The shell holds an ultrasonic module at the front of a classroom robot, where it is the first thing to meet a wall. Datum: bracket's front face, midway between the module's cans; z forward, y up.

- Bracket: 3.3 thick, window 63.5 wide, from y -20 to 15.5. 8-32 x 12.7 screws at x ±36; nuts 3.9 high, ring spanner 14 across from behind.
- Module: board 45 x 20, front at z -3.6; two cans of 16 diameter at x ±13, reaching z 8.4.
- Second board: 36 x 23.1 x 1.6, front at z -9.5. On its back is a jack 13.2 wide that opens downward.
- Rear cover: 60.5 x 27.5, joint at z -25.5, ST2.2 screws at x ±26, y 3, entering 7.5.
- Both boards go in from the rear.
- Wall load: 150 N rearward.
- Quantity: 200 a year.

Everything loads from the rear, so the shell is a deep box with a closed front, printed face down in PETG.

Two ears rest on the bracket and carry the 150 N straight into it. They are 5.4 thick: with bracket and nut that makes 12.6, just within the 12.7 screw. The nuts lie close to the box's sides, so scallops of 7.2 radius let the spanner in.

The front wall is 2 thick, with 17 mm holes round the 16 mm cans. Four corner seats, 7 long, stop the module's board at z -3.6. Behind it the cavity grows from 20.6 to 23.5 high, which leaves a ledge of 1.45 above and below for the second board.

A notch 13.8 wide in the underside, open to the rear, lets that board slide in with its jack fitted. The side walls are 7 thick at the joint, enough for the cover's screw pilots.

CAD program (FreeCAD, mm):

```python
"""Sonar shell. Origin: between the cans, on the mount's face; z points forward and y up."""

import FreeCAD as App
import Part
from FreeCAD import Vector

SIDES = (1, -1)  # left, right
UNC_HOLE = 4.5
SPANNER_R, SPANNER_L = 7.2, 11  # room to slip an 11/32 ring spanner, 14 across and 6 thick, over a nut
TAP_PILOT = 1.9
WALL = 2  # printed shells
PLAY = 0.3  # printed seats, a side
BOARD_T = 1.6
FACE_T = 3.3
JACK_W = 13.2
SONAR_W, SONAR_H, SONAR_R, SONAR_EDGE = 60.5, 27.5, 2, 0.6
SONAR_FRONT = 5.4
SONAR_SEAM = -25.5
SONAR_EAR_X, SONAR_EAR_D = 36, 10.5
EYE_PITCH = 26
EYE_L = 12
EYE_PROUD = 3
EYE_HOLE = 17
MODULE_W, MODULE_H = 45, 20  # HC-SR04
MODULE_Z = SONAR_FRONT + EYE_PROUD - EYE_L
MODULE_POST = (20.5, 8)
SOCKET_Z = -9.5
SONAR_SCREW = (26, 3)


def corners(x, y):
    return [(a * x, b * y) for a in SIDES for b in SIDES]


def pair(x, y):
    return [(s * x, y) for s in SIDES]


def block(width, height, bottom, top, x=0, y=0):
    """A box centred on x, y, between two levels."""
    return Part.makeBox(width, height, top - bottom, Vector(x - width / 2, y - height / 2, bottom))


def slot(pitch, diameter, height):
    """A slot along x, standing on z = 0."""
    x, r = pitch / 2, diameter / 2
    outline = Part.Wire([
        Part.LineSegment(Vector(-x, -r, 0), Vector(x, -r, 0)).toShape(),
        Part.Arc(Vector(x, -r, 0), Vector(x + r, 0, 0), Vector(x, r, 0)).toShape(),
        Part.LineSegment(Vector(x, r, 0), Vector(-x, r, 0)).toShape(),
        Part.Arc(Vector(-x, r, 0), Vector(-x - r, 0, 0), Vector(-x, -r, 0)).toShape(),
    ])
    return Part.Face(outline).extrude(Vector(0, 0, height))


def edges_at(part, z):
    return [e for e in part.Edges if abs(e.CenterOfMass.z - z) < 1e-3]


def soften(part, size):
    """Rounds the edges of the top face, which lies on the printer's bed: a chamfer there, blended into the walls."""
    part = part.makeChamfer(size, edges_at(part, SONAR_FRONT))
    knee = SONAR_FRONT - size
    return part.makeFillet(2 * size, edges_at(part, knee))


def spanner_room(length):
    """Cut from a wall beside a nut: from z = 0 downward, ending in a slope that prints without support."""
    room = Part.makeCylinder(SPANNER_R, length, Vector(0, 0, -length))
    slope = Part.makeCone(SPANNER_R - WALL, SPANNER_R, WALL, Vector(0, 0, -length - WALL))
    return room.fuse(slope)


relief, floor = spanner_room(FACE_T + SPANNER_L), SONAR_FRONT - WALL

shell = block(SONAR_W, SONAR_H, SONAR_SEAM, SONAR_FRONT)
shell = shell.makeFillet(SONAR_R, [e for e in shell.Edges if e.BoundBox.ZLength > 1])
shell = shell.fuse(slot(2 * SONAR_EAR_X, SONAR_EAR_D, SONAR_FRONT)).removeSplitter()
shell = shell.makeFillet(3, [
    e for e in shell.Edges
    if abs(abs(e.CenterOfMass.x) - SONAR_W / 2) < 0.01 and abs(abs(e.CenterOfMass.y) - SONAR_EAR_D / 2) < 0.01
])
shell = soften(shell, SONAR_EDGE)

relief.translate(Vector(SONAR_EAR_X, 0, 0))
shell = shell.cut([
    block(MODULE_W + 1.5, MODULE_H + 2 * PLAY, SONAR_SEAM, floor),
    relief,
    relief.rotated(Vector(0, 0, 0), Vector(0, 0, 1), 180),
])
# leaves two ledges for the socket board
shell = shell.cut(block(MODULE_W + 1.5, SONAR_H - 2 * WALL, SONAR_SEAM, SOCKET_Z))
# the jack's notch in the underside
notch_top = SOCKET_Z - BOARD_T + PLAY
shell = shell.cut(block(JACK_W + 2 * PLAY, 2 * WALL + 1, notch_top + SONAR_SEAM, notch_top, 0, -SONAR_H / 2))
# seats for the module's corners
seats = [block(4, 5, MODULE_Z, floor, x, y) for x, y in corners(MODULE_POST[0] + 1, MODULE_POST[1] + 2)]
shell = shell.fuse(seats).removeSplitter()

holes = [Part.makeCylinder(TAP_PILOT / 2, 9, Vector(x, y, SONAR_SEAM)) for x, y in pair(*SONAR_SCREW)]
holes += [Part.makeCylinder(EYE_HOLE / 2, WALL, Vector(x, y, floor)) for x, y in pair(EYE_PITCH / 2, 0)]
holes += [Part.makeCylinder(UNC_HOLE / 2, SONAR_FRONT, Vector(x, y, 0)) for x, y in pair(SONAR_EAR_X, 0)]
shell = shell.cut(holes).removeSplitter()

result = shell
Part.show(result)
```
